- Closes a hand opening in the floor of a robot cell, and holds the frame through which two cable trunks come up.
- Datum: centre of the opening, which is 108 x 328 mm in 5 mm steel plate.
- The floor has M5 threads at ±62 mm across and ±172 mm along.
- The cable frame is a bought split frame, 104 x 140 mm. Its four M5 screws sit at ±44 and ±62 mm, and it is closed from above.
- The trunks are 22 and 12 mm thick, 18 mm either side of centre. They are pulled through with their plugs on; the larger plug is 43 x 73 mm.
- People may step on it. Dust and cutting scrap fall on it.
- 25 a year, one per cell.

The plugs decide the opening. A window of 72 x 100 mm lets the 43 x 73 mm plug through, and the split frame still covers it by 16 mm along the long sides and 20 mm along the short ones.

The plate is 140 x 360 mm, so it laps the floor by 16 mm all round. That is room for the four 5.5 mm clearance holes over the floor's threads. It is flat S235, 3 mm thick, laser-cut, drilled and tapped, then powder-coated. Three millimetres gives the frame's M5 screws nearly four turns of thread, which suits a light cable frame and saves loose nuts under the floor. The outer corners are rounded to 6 mm and the window's to 4 mm.

The part in CadQuery (millimetres):

```python
"""Service plate."""

import cadquery as cq

CLEAR = {3: 3.4, 4: 4.5, 5: 5.5, 6: 6.6, 8: 9, 10: 11, 12: 13.5, 16: 17.5}  # ISO 273, medium


def corners(x, y):
    return [(-x / 2, -y / 2), (x / 2, -y / 2), (x / 2, y / 2), (-x / 2, y / 2)]


SERVICE_L = 360
SERVICE_W = 140
SERVICE_T = 3
ENTRY = (104, 140, 18)
ENTRY_HOLE = (72, 100)

SERVICE_SCREWS = corners(SERVICE_W - 16, SERVICE_L - 16)
ENTRY_SCREWS = corners(ENTRY[0] - 16, ENTRY[1] - 16)

entry_hole = (
    cq.Workplane("XY")
    .box(*ENTRY_HOLE, SERVICE_T, centered=(True, True, False))
    .edges("|Z")
    .fillet(4)
)

plate = (
    cq.Workplane("XY")
    .box(SERVICE_W, SERVICE_L, SERVICE_T, centered=(True, True, False))
    .edges("|Z")
    .fillet(6)
    .faces(">Z")
    .workplane(origin=(0, 0, SERVICE_T))
    .pushPoints(SERVICE_SCREWS)
    .hole(CLEAR[5])
    .cut(entry_hole)
    .faces(">Z")
    .workplane(origin=(0, 0, SERVICE_T))
    .pushPoints(ENTRY_SCREWS)
    .hole(5)
)

result = plate
```
